A drone's arm is flanked by two 3 mm leg plates that meet the body's 2 mm leaning walls. We need the piece that ties the right-hand plate (looking outward) to its wall.

- The two outside faces meet along a line that leans 31° inward going down, in the plate's plane. From one face to the other the surface turns by 49.4°.
- Levels count down from the arm's top face; the wall is flat from 11, and below 128 its edge draws away from the plate.
- Plate: M4 screws 15 mm from the line at levels 12, 30, 94 and 112, and an M6 pin on the same row at 61.
- Wall: M4 screws 18 mm from the line at levels 20, 66 and 112.
- Load: half the arm's, 225 N upward and 115 N m of bending.
- Outdoors, with engine vibration. 100 a year.

The job is an angle with an odd opening, so I bend it from sheet; no stock angle has 49.4°. 5052 in 3 mm takes a 3 mm inside radius.

The bend decides the thickness, and the wall's screws load it hardest, as there are only three. The outer two stand 107 mm apart along the row, so 115 N m loads each with up to 115,000 / 107 = 1.07 kN in the plate's plane. The arm keeps the plate from moving sideways, so the angle carries this straight from row to row, as 1.07 / 0.89 = 1.20 kN. On 4 × 3 mm that is 100 MPa of bearing, well under yield (193 MPa in temper H32). But the straight line passes 6.8 mm from the corner, so the bend takes 1,200 × 6.8 = 8,160 N mm. Some 40 mm of its length shares this, with a section modulus of 40 × 3² / 6 = 60 mm³: 136 MPa, which holds. In 2 mm sheet it would be 306 MPa, and the bend would yield.

The legs are 31 mm wide on the plate and 33 mm on the wall, which leaves about as much metal outside each row as inside it. The ends are cut level, at 1 and 125 mm down, save that the plate leg's top and the wall leg's foot run 2.3 mm short at the bend. So the piece uses nearly the whole flat of the wall.

I drill the 4.5 mm holes and the 6.6 mm pin hole in a jig after bending. The two rows then stay true to each other even if the bend is slightly off.

The part in FreeCAD (millimetres):

```python
"""Strip mirrored: the right-hand strip, made as the left-hand one and mirrored.

The origin is on the body's centre line, level with the arm's top face; x runs outward along the arm, z up.
"""

import math
import FreeCAD as App
import Part
from FreeCAD import Vector

CLEARANCE = {3: 3.4, 4: 4.5, 5: 5.5, 6: 6.6}
TUB_HALF, TUB_LEAN = 292, 23  # outside of the walls at arm level; their lean
STRIP, STRIP_R, STRIP_TOP, STRIP_FOOT = 3, 3, -1, -125
STRIP_WIDTHS, STRIP_HOLE_LINES = (31, 33), (15, 18)  # on the leg plate, on the wall
STRIP_LEG_SCREWS, STRIP_WALL_SCREWS, PIN_LEVEL = (-12, -30, -94, -112), (-20, -66, -112), -61
BEAM_W = 70
LEG_T = 3


def cos(angle):
    return math.cos(math.radians(angle))


def tan(angle):
    return math.tan(math.radians(angle))


OUT = Vector(1, 0, 0)
LEFT = Vector(0, 1, 0)


def pos(x, y, z):
    return App.Placement(Vector(x, y, z), App.Rotation())


def plate(points, place, thickness):
    """A flat plate on a place's xy plane, thickened along its z."""
    corners = [Vector(x, y, 0) for x, y in points]
    face = Part.Face(Part.makePolygon(corners + corners[:1]))
    return face.extrude(Vector(0, 0, thickness)).transformed(place.toMatrix())


def bore(places, d, depth):
    """A hole under each seat."""
    drill = Part.makeCylinder(d / 2, depth + 2, Vector(0, 0, -depth - 1))
    return [drill.transformed(place.toMatrix()) for place in places]


def setback(angle, thickness, radius):
    return (radius + thickness) * tan(angle / 2)


def past_bend(line, angle, thickness, radius):
    """The flange's place after a bend that starts on the x axis of line and folds up."""
    centre = Vector(0, 0, radius + thickness)
    return line * App.Placement(Vector(0, 0, 0), App.Rotation(OUT, angle), centre)


def fold(line, span, angle, flange, thickness, radius):
    """A bend and the flange beyond it."""
    edge = Part.Face(Part.makePolygon([
        Vector(span[0], 0, 0),
        Vector(span[1], 0, 0),
        Vector(span[1], 0, thickness),
        Vector(span[0], 0, thickness),
        Vector(span[0], 0, 0),
    ]))
    bend = edge.revolve(Vector(0, 0, radius + thickness), OUT, angle)
    return [
        bend.transformed(line.toMatrix()),
        plate(flange, past_bend(line, angle, thickness, radius), thickness),
    ]


def wall_half(z):
    return TUB_HALF + z * tan(TUB_LEAN)


CHEEK = BEAM_W / 2 + LEG_T
ROOT_SLOPE = tan(TUB_LEAN) * math.sqrt(2)


def root_line(z):
    """How far out a leg plate meets the wall."""
    return wall_half(z) * math.sqrt(2) - CHEEK


STRIP_ANGLE = math.degrees(math.acos(cos(TUB_LEAN) / math.sqrt(2)))
STRIP_BACK = setback(STRIP_ANGLE, STRIP, STRIP_R)
STRIP_DOWN = Vector(-ROOT_SLOPE, 0, -1)
STRIP_BASE = App.Placement(
    Vector(root_line(0), CHEEK, 0),
    App.Rotation(STRIP_DOWN, LEFT.cross(STRIP_DOWN), LEFT, "ZXY"),
) * pos(0, -STRIP_BACK, 0)
STRIP_WING = past_bend(STRIP_BASE, STRIP_ANGLE, STRIP, STRIP_R)


def at_level(plane, y, z):
    """The point of a strip's leg that lies y from the bend, at this level."""
    start, along = plane.multVec(Vector(0, y, 0)), plane.Rotation.multVec(OUT)
    return (z - start.z) / along.z, y


STRIP_LEG_SEATS = [STRIP_BASE * pos(*at_level(STRIP_BASE, STRIP_BACK - STRIP_HOLE_LINES[0], z), STRIP) for z in STRIP_LEG_SCREWS]
STRIP_WALL_SEATS = [STRIP_WING * pos(*at_level(STRIP_WING, STRIP_HOLE_LINES[1] - STRIP_BACK, z), STRIP) for z in STRIP_WALL_SCREWS]
PIN_SEAT = STRIP_BASE * pos(*at_level(STRIP_BASE, STRIP_BACK - STRIP_HOLE_LINES[0], PIN_LEVEL), STRIP)


def make_strip():
    """Corner angle: ties a leg plate, and with it the arm, to the wall."""
    span = (at_level(STRIP_WING, 0, STRIP_TOP)[0], at_level(STRIP_BASE, 0, STRIP_FOOT)[0])
    cheek, wing = STRIP_BACK - STRIP_WIDTHS[0], STRIP_WIDTHS[1] - STRIP_BACK
    leg = plate([(span[0], 0), (span[1], 0), *[at_level(STRIP_BASE, cheek, z) for z in (STRIP_FOOT, STRIP_TOP)]], STRIP_BASE, STRIP)
    flange = [(span[0], 0), (span[1], 0), *[at_level(STRIP_WING, wing, z) for z in (STRIP_FOOT, STRIP_TOP)]]
    strip = leg.multiFuse(fold(STRIP_BASE, span, STRIP_ANGLE, flange, STRIP, STRIP_R)).removeSplitter()
    holes = bore(STRIP_LEG_SEATS + STRIP_WALL_SEATS, CLEARANCE[4], STRIP)
    holes += bore([PIN_SEAT], CLEARANCE[6], STRIP)
    return strip.cut(holes)


result = make_strip().mirror(Vector(0, 0, 0), LEFT)
Part.show(result)
```
